A steered drive unit hangs from a flat seat plate by a crossed roller bearing of 80 bore. The bearing's inner ring is bolted to the seat and must be held 5 mm below it, so that the turning outer ring clears the plate. The piece between them has to centre the ring's bore on an 80 mm bore in the seat. Ten M5 screws on a 97 mm circle pass down from the seat into the ring, whose face is 123.5 in outside diameter. A reducer neck of 72 diameter turns inside, on the same axis. The wheel pushes up with 3.4 kN, and the drive's peak pull adds a tilting moment of about 0.7 kN m. 200 a year.

The ring needs a spacer and two centring shoulders on one axis, so all three are turned as one piece from C45. The flange is 5 mm thick, which sets the gap. At 112 mm across it stays on the inner ring's face and leaves 4.75 mm outside the screw holes.

A spigot 5 mm high stands on each side, 79.96 in diameter, one for the seat and one for the bearing. They locate the parts, while the ten screws clamp the flange and carry the tilting moment through its faces. Both spigots have a 0.5 mm lead-in.

The bore is 74, which leaves 1 mm round the turning neck and a spigot wall of 3 mm. The holes are 5.5, plain clearance, because the threads are in the bearing. Blackening adds no thickness that would upset the fits.

The part in CadQuery (millimetres):

```python
"""Bearing collar."""

import cadquery as cq

CLEAR = {3: 3.4, 4: 4.5, 5: 5.5, 6: 6.6, 8: 9, 10: 11}  # ISO 273, medium
LEAD_IN = 0.5  # chamfer of bores and shaft ends
SLEW = (80, 165, 22)  # crossed roller bearing RU124
SLEW_SCREWS = 10
SLEW_IN_PCD = 97
COLLAR_D, COLLAR_H, COLLAR_SPIGOT, COLLAR_BORE = 112, 5, 5, 74
SPIGOT_R = (SLEW[0] - 0.04) / 2
PROFILE = [
    (COLLAR_BORE / 2, -COLLAR_SPIGOT),
    (SPIGOT_R - LEAD_IN, -COLLAR_SPIGOT),
    (SPIGOT_R, LEAD_IN - COLLAR_SPIGOT),
    (SPIGOT_R, 0),
    (COLLAR_D / 2, 0),
    (COLLAR_D / 2, COLLAR_H),
    (SPIGOT_R, COLLAR_H),
    (SPIGOT_R, COLLAR_H + COLLAR_SPIGOT - LEAD_IN),
    (SPIGOT_R - LEAD_IN, COLLAR_H + COLLAR_SPIGOT),
    (COLLAR_BORE / 2, COLLAR_H + COLLAR_SPIGOT),
]

collar = (
    cq.Workplane("XZ")
    .polyline(PROFILE)
    .close()
    .revolve(360, (0, 0, 0), (0, 1, 0))
    .copyWorkplane(cq.Workplane("XY", origin=(0, 0, COLLAR_H)))
    .polarArray(SLEW_IN_PCD / 2, 0, 360, SLEW_SCREWS)
    .hole(CLEAR[5], COLLAR_H)
)

result = collar
```
